A shielded cable enters a small network plug through a wall between two rooms. This part joins the cable's braid to the plug's body, closes the wall and takes the cable's pull. Millimetres: y from the plug's tip, radii about the cable's axis.
- Cable: jacket 4.2 across, with 0.2 of braid folded back over it.
- Seat, shared by the body's two halves: 5.7 across from y 33. The wall ends at y 38; nothing may reach past y 41.
- Square groove in the seat: 6.5 wide, y 32.9 to 34.1. The hole ahead of it is 4.9 across.
- A rib in the upper half, 1 long at y 36, presses 0.1 into the top as the body is screwed shut.
- The cable may be tugged with 80 N and twisted.
- 200,000 a year.

This piece has to be squeezed twice, once onto the braid and once by the rib, so it should be soft and conduct well. Brass C260, cold headed, pierced and annealed, then plated with nickel, does both at 200,000 a year.

The bore is 4.7 mm, to pass the 4.6 mm of jacket and folded braid. The barrel is 5.6 mm across, 0.1 mm under its seat. At its front a flange 6.3 mm square and 1 mm thick sits in the groove. Being square, it cannot turn with the cable, and it bears on about 13 mm² outside the seat: 6 MPa at 80 N.

Behind y 37.7 the tail is crimped down to a 4.2 mm bore and about 5.2 mm outside, which grips the braid. It ends at y 40.5. Shown fitted, the top has the rib's shallow dent, 0.06 mm deep after the brass springs back.

CAD program (CadQuery, mm):

```python
"""Ferrule. Annealed brass; a square flange keeps it from turning. Fitted, its tail is crimped down on the cable's folded braid and the shells have dented it"""

import cadquery as cq
import math

CLAMP_SCREW_Y = 36  # the rib, in line with the screws that shut the body
JOINT_Z = 4.25  # the shells meet on the cable's axis
ROOM = 0.2
FERRULE_Y, FERRULE_D, FERRULE_SQUARE, FERRULE_SQUARE_R, FERRULE_FLANGE_T = (33, 40.5), 5.6, 6.3, 1, 1
FERRULE_BORE, CRIMP_Y = 4.7, (36.9, 37.7)  # the bore passes jacket and folded braid
DENT_LONG, DENT_DEEP, DENT_SPRING = 1, 0.1, 0.04
LEG_D = 4.2  # the cable's jacket

fitted = True

(y0, y1), barrel = FERRULE_Y, FERRULE_D / 2
tail_bore = (LEG_D if fitted else FERRULE_BORE) / 2
tail = math.sqrt(tail_bore ** 2 + barrel ** 2 - FERRULE_BORE ** 2 / 4)

flange = (
    cq.Workplane("XZ", origin=(0, y0, JOINT_Z))
    .rect(FERRULE_SQUARE, FERRULE_SQUARE)
    .extrude(-FERRULE_FLANGE_T)
    .edges("|Y")
    .fillet(FERRULE_SQUARE_R)
    .faces("<Y")
    .workplane(origin=(0, y0, JOINT_Z))
    .hole(FERRULE_BORE)
)

ferrule = (
    cq.Workplane("XY", origin=(0, 0, JOINT_Z))
    .polyline([
        (FERRULE_BORE / 2, y0), (barrel, y0), (barrel, CRIMP_Y[0]), (tail, CRIMP_Y[1]), (tail, y1),
        (tail_bore, y1), (tail_bore, CRIMP_Y[1]), (FERRULE_BORE / 2, CRIMP_Y[0]),
    ])
    .close()
    .revolve(360, (0, 0, 0), (0, 1, 0))
    .union(flange)
)

if fitted:
    dent = cq.Workplane("XY", origin=(0, CLAMP_SCREW_Y, JOINT_Z + barrel)).box(
        FERRULE_D, DENT_LONG + ROOM, 2 * (DENT_DEEP - DENT_SPRING)
    )
    ferrule = ferrule.cut(dent)

result = ferrule
```
